- Let a padlock block the turning latch shaft of an outdoor cabinet, and only when the door is latched.
- Datum: the shaft's axis, and the door's outer face with distances forward from it.
- The shaft is 12 mm across. Between a washer at 6.5 mm and the underside of its five-sided head at 9.54 mm, it has a free seat.
- A fixed tab stands upright 72.5 mm to the right of the axis. It has an 11 mm hole at the axis's height, 23 mm forward.
- The padlock's shackle is 9.5 mm thick and hangs down.
- To unlatch, the shaft turns 60°, and whatever points right swings down.
- A hood covers all this. Its front is at 35 mm inside and its top 38 mm above the axis; it is open below.
- Expect a wrench on the head with the padlock fitted, and rain.
- Quantity: 800 a year.

Two holes that meet only in the latched position make the interlock. The arm reaches 70 mm from the shaft and turns forward in a flange, 2.5 mm from the fixed tab. Its 11 mm hole then faces the tab's. With a 9.5 mm shackle through both, the shaft can turn only a little over 1°. Unlatched, the arm hangs 60° lower and the holes are about 70 mm apart.

The seat under the head is 3.04 mm wide, which sets the sheet. The arm is 26 mm wide, with a round end about its 12.2 mm shaft hole. The flange ends 1.5 mm short of the hood's front, and swings out through the open underside.

A thief's wrench loads this thin arm through the padlock, so I choose 17-4PH. Aged, it is several times as strong as 304, and it needs no paint. It is laser-cut, and bent hot, above 1000 °C, at an inside radius of 5 mm. This bend stretches the outer face by 23%, and even before ageing 17-4PH is so hard that it would be likely to crack cold. Then it is solution-treated, pickled, drilled, welded to the shaft and aged with it.

The part in build123d (millimetres):

```python
"""Lock arm. The hole in its flange meets that of the lock tab only when the door is latched; the padlock hangs down from both."""

from math import atan2, cos, degrees, radians, sin
from build123d import *

T = 3.04  # the sheet, as thick as the seat is wide
HOOD_D = 38
LATCH_SHAFT_D = 12
BUSH_OUT = 4
WASHER_T = 2.5
LOCK_ARM_IN = -BUSH_OUT - WASHER_T - T
LOCK_ARM_L = 70
LOCK_ARM_W = 26
PADLOCK_D = 11
PADLOCK_IN = -23


def polar(radius, angle, about=(0, 0)):
    return (about[0] + radius * cos(radians(angle)), about[1] + radius * sin(radians(angle)))


CUT = Mode.SUBTRACT
PLANES = {"X": (Plane.YZ, (1, 0, 0)), "Y": (Plane.XZ, (0, 1, 0)), "Z": (Plane.XY, (0, 0, 1))}


def outline(*corners):
    """A polygon of corners (u, v), or (u, v, radius) where they are rounded."""
    with BuildSketch() as shape:
        Polygon(*[corner[:2] for corner in corners], align=None)
        for u, v, radius in (corner for corner in corners if len(corner) == 3):
            fillet(shape.vertices().sort_by_distance((u, v, 0))[0], radius)
    return shape.sketch


def circles(d, *centres):
    with BuildSketch() as shape:
        with Locations(*(centres or [(0, 0)])):
            Circle(d / 2)
    return shape.sketch


def folded(points, t=T, r=None):
    """The section of a sheet that lies to the left of a line of points, bent at the inner radius r, or at a point's own."""
    headings = [degrees(atan2(b[1] - a[1], b[0] - a[0])) for a, b in zip(points, points[1:])]
    near, far = [points[0]], [polar(t, headings[0] + 90, points[0])]
    for (u, v, *own), before, after in zip(points[1:], headings, headings[1:]):
        turn, inner = (after - before + 180) % 360 - 180, own[0] if own else r or t
        near.append((u, v, inner + t if turn > 0 else inner))
        far.append((*polar(t / cos(radians(turn / 2)), before + 90 + turn / 2, (u, v)), inner if turn > 0 else inner + t))
    return outline(*near, points[-1], polar(t, headings[-1] + 90, points[-1]), *reversed(far))


def prism(sketch, axis, start, end, mode=Mode.ADD):
    """Extrudes a sketch along an axis. Its u and v are y and z for "X", x and z for "Y", x and y for "Z"."""
    plane, way = PLANES[axis]
    extrude(Pos(Vector(way) * start) * (plane * sketch), end - start, dir=way, mode=mode)


half, back = LOCK_ARM_W / 2, LOCK_ARM_IN + T
with BuildPart() as arm:
    prism(folded([(LOCK_ARM_L, T + 1.5 - HOOD_D), (LOCK_ARM_L, back), (0, back)], T, 5), "Z", -half, half)
    prism(circles(LOCK_ARM_W), "Y", LOCK_ARM_IN, back)
    prism(circles(LATCH_SHAFT_D + 0.2), "Y", LOCK_ARM_IN, back, CUT)
    prism(circles(PADLOCK_D, (PADLOCK_IN, 0)), "X", LOCK_ARM_L - T, LOCK_ARM_L, CUT)

result = arm.part
```
